A piston rod has to be joined to a crosspiece above whose underside it ends, and this adapter goes between them from below. Heights count from the crosspiece's underside.

- Rod: 6 mm, coming from above, its end at +0.5. It has two flats, 5 apart and 4 long, and an M3 thread 7 deep in its end.
- Crosspiece: 5 thick, with a 10.5 mm bore and four M3 threads on a 16 mm circle. Beside the hub its arms hang lower and leave a round space 22.6 across.
- The rod pulls up with 104 N and pushes down with 121 N, several times a minute.
- The rod must not turn while its screw is tightened, as that would strain the cylinder's seals.
- The crosspiece must run centred on the rod.
- 1,000 a year, dry indoor air.

The forces are small, so the part is mainly about centring and holding the rod still. I turn it from aluminium 6061-T6 bar, with spigot and seating face in one chucking so that they are true to each other. Driven tools mill the socket and drill the holes in that same chucking, as the crosspiece runs centred on the rod only if the socket is true to the spigot.

The disc is 21.5 mm across and 3 mm thick, and fits between the arms. A spigot of 10.45 mm, 2.5 mm high, centres it in the crosspiece. In the spigot a socket of 6.1 × 5.1 mm, 2 mm deep, takes the rod by its flats, and its floor lies at +0.5 as asked.

One M3 screw from below holds the rod. An 8 mm screw passes 3.5 mm of metal and has 4.5 mm left for the rod's thread. Four more hold the crosspiece. On the upward pull the disc simply bears against it. On the push these four share 121 N, about 30 N each.

The model, in CadQuery:

```python
"""Hub disc. The origin is in the face that bears on the yoke."""

from math import cos, radians, sin
import cadquery as cq

ROD_D = 6
ROD_FLATS = 5
M3_CLEAR = 3.2
YOKE_BORE = 10.5
HUB_PCD = 16  # four M3, the pattern of a T8 lead screw nut
DISC_D = 21.5
DISC_T = 3
SPIGOT_D, SPIGOT_H, ROD_SOCKET_DEPTH = YOKE_BORE - 0.05, 2.5, 2
ROD_SOCKET_L, ROD_SOCKET_W, ROD_SOCKET_R = ROD_D + 0.1, ROD_FLATS + 0.1, 1.25  # holds the rod by its flats while its screw is tightened
EDGE, LEAD_IN = 0.2, 0.3  # broken edges; chamfers of seats


def on_circle(diameter, first):
    """Four places on a pitch circle."""
    return [(diameter / 2 * cos(radians(a)), diameter / 2 * sin(radians(a))) for a in range(first, 360, 90)]


HUB_HOLES = on_circle(HUB_PCD, 45)

spigot = cq.Workplane("XY").circle(SPIGOT_D / 2).extrude(SPIGOT_H)
rod_socket = (
    cq.Workplane("XY")
    .workplane(offset=SPIGOT_H)
    .rect(ROD_SOCKET_L, ROD_SOCKET_W)
    .extrude(-ROD_SOCKET_DEPTH)
    .edges("|Z")
    .fillet(ROD_SOCKET_R)
)

disc = (
    cq.Workplane("XY")
    .circle(DISC_D / 2)
    .extrude(-DISC_T)
    .edges("%CIRCLE")
    .chamfer(EDGE)
    .union(spigot)
    .cut(rod_socket)
    .faces(">Z")
    .edges()
    .chamfer(LEAD_IN)
    .faces(">Z")
    .workplane(origin=(0, 0, 0))
    .pushPoints([(0, 0), *HUB_HOLES])
    .hole(M3_CLEAR)
)

result = disc
```
